A steering rack of 20 mm ground steel bar slides in an aluminium housing. Each end of the housing needs a bearing for it, which also stops the rack at full lock.

The housing is 160 mm long and its end face is the datum. Its bore is 25 mm and may be filled to 25 mm depth. At mid-stroke the rack's ball joint, 28 mm across with spanner flats 24 mm apart, has its inner face 69 mm outside the datum. The stroke must end after 39 mm.

A rubber bellows is pushed over the outside. Its cuff grips 34 mm diameter from 16 mm outward. As the rack moves, one bellows shrinks while the other grows, and air has to pass between them along the rack.

Loads: 3,430 N axially at the stop, about 1,000 N sideways from the tie rod, at the joint's ball, 84 mm outside the datum at mid-stroke. The teeth are greased by hand. Make 400 a year.

The piece is bearing, stop and bellows seat at once. Phosphor bronze runs well on a ground steel rack with little grease and stands the knocks at full lock. Turning gives the seat and bore in one chucking, so they run true.

A 25.06 mm shank is pressed 22 mm into the housing. Outside, a 34 mm collar reaches 30 mm from the face. The joint at 69 mm therefore lands on it after 39 mm, and the same collar carries the cuff. The contact face, less the joint's flats, is about 225 mm² and sees 3,430 / 225 = 15 MPa.

The bore is 20.1 mm before pressing. That closes it by about 0.04 mm, as the aluminium gives too, and only over the 22 mm in the housing: about 0.06 mm of play is left there, and 0.1 mm in the collar. If the tighter 22 mm at each end carry alone, their middles are 138 mm apart and the ball, with the rack fully out, is 11 + 84 + 39 = 134 mm beyond the nearer one. If the whole 1,000 N still acts there, that guide takes 1,000 x (138 + 134) / 138 = 1,970 N, a mean pressure of 1,970 / (22 x 20) = 4.5 MPa, which the bronze carries easily.

A groove 4 mm wide and 1 mm deep is broached along the bore. Without it the close fit would trap the bellows' air.

CAD program (build123d, mm):

```python
"""Rack guide. Z points outward from the housing's end face, X up."""

from build123d import *

CUT = Mode.SUBTRACT
LEAD_IN = 0.5  # chamfer on bores and shaft ends
RACK_D = 20
RACK_HALF = 149
RACK_TRAVEL = 39
HOUSING_HALF = 80
GUIDE_SEAT, GUIDE_PRESS, GUIDE_IN, GUIDE_D, GUIDE_PLAY = 25, 0.06, 22, 34, 0.1  # pressing takes up some of the play, within the housing only
GUIDE_END = RACK_HALF - RACK_TRAVEL
GUIDE_VENT_W, GUIDE_VENT = 4, 1  # a groove along the top of each guide's bore lets air pass from one bellows to the other


def block(xs, ys, zs, mode=Mode.ADD):
    with Locations((min(xs), min(ys), min(zs))):
        Box(*(abs(b - a) for a, b in (xs, ys, zs)), align=Align.MIN, mode=mode)


def outline(plane, points, radius=0):
    with BuildSketch(plane) as sketch:
        Polygon(*points, align=None)
        if radius:
            fillet(sketch.vertices(), radius)
    return sketch.sketch


def half_section(points):
    """Radius and height of a round piece, to be revolved about Z."""
    return outline(Plane.XZ, points)


bore, seat, end = (RACK_D + GUIDE_PLAY) / 2, (GUIDE_SEAT + GUIDE_PRESS) / 2, GUIDE_END - HOUSING_HALF
with BuildPart() as guide:
    revolve(half_section([(bore, -GUIDE_IN), (seat - LEAD_IN, -GUIDE_IN), (seat, LEAD_IN - GUIDE_IN), (seat, 0), (GUIDE_D / 2, 0), (GUIDE_D / 2, end - 1), (GUIDE_D / 2 - 1, end),
                          (bore + LEAD_IN, end), (bore, end - LEAD_IN)]), Axis.Z)
    block((0, bore + GUIDE_VENT), (-GUIDE_VENT_W / 2, GUIDE_VENT_W / 2), (-GUIDE_IN, end), CUT)

result = guide.part
```
